This is the swivel pivot of a small front caster on a 3.1 kg floor robot. Taking the lower mouth of the chassis' plastic socket as datum, the socket is a 5.15 mm bore, 10 mm long, with 6 mm clear above it, and the caster's acetal fork has a blind 4.94 mm hole, 6 mm deep, that opens 1.2 mm below the datum. The pivot must turn endlessly in the socket, stay fast in the fork, and keep the caster from falling out when the robot is lifted; at worst the robot's whole 30 N lands on the caster, whose roller trails 9.5 mm behind the pivot. Wet floors, 200,000 a year.

Bending sets the least diameter: 30 N × 9.5 mm = 285 N mm, which on a 5 mm stem is 285 / 12.3 = 23 MPa. Soft steel carries that easily, so the bores decide the size.

A collar, 8 mm across and 1.2 mm thick, fills the gap between fork and socket. It takes the upright load on the 24 mm² left round the socket's chamfered mouth, at 30 / 24 = 1.2 MPa, and keeps the fork off the chassis. Below it the stem presses into the fork, held by a rolled knurl; above it, 0.15 mm of play lets it turn. A groove 4 mm across, just beyond the socket's upper end, takes a standard clip with 0.25 mm of end play.

At this volume heading from wire beats turning, which would cut away most of an 8 mm bar. The collar uses only about 3 mm of 5 mm wire, an easy single upset. Groove and knurl are rolled, and nickel plating keeps off rust.

CAD program (OpenSCAD, mm):

```openscad
// Caster stem, upright. z = 0 lies 7.5 below the socket's lower mouth, which the collar's top meets; CASTER_SOCKET_Z and STEM_Z are heights above the floor.
// The knurl below the collar is not drawn.

$fn = 96;

CASTER_SOCKET_Z = 44;
STEM_D = 5;
STEM_Z = 26.5;
STEM_COLLAR = [8, 6.3, 7.5];  // collar: diameter, from, to
STEM_LENGTH = 20.5;

STEM_GROOVE_D = 4;
STEM_GROOVE = [CASTER_SOCKET_Z - STEM_Z + 0.2, CASTER_SOCKET_Z - STEM_Z + 0.95];  // for a DIN 6799 clip, size 4

module stem_profile() {
    r = STEM_D / 2;
    collar = STEM_COLLAR[0];
    low = STEM_COLLAR[1];
    high = STEM_COLLAR[2];
    polygon([
        [0, 0.5], [r - 0.3, 0.5], [r, 1],
        [r, low], [collar / 2, low], [collar / 2, high], [r, high],
        [r, STEM_LENGTH - 0.4], [r - 0.4, STEM_LENGTH], [0, STEM_LENGTH]
    ]);
}

module stem() {
    rotate_extrude()
        difference() {
            stem_profile();
            translate([STEM_GROOVE_D / 2, STEM_GROOVE[0]])
                square([(6 - STEM_GROOVE_D) / 2, STEM_GROOVE[1] - STEM_GROOVE[0]]);
        }
}

stem();
```
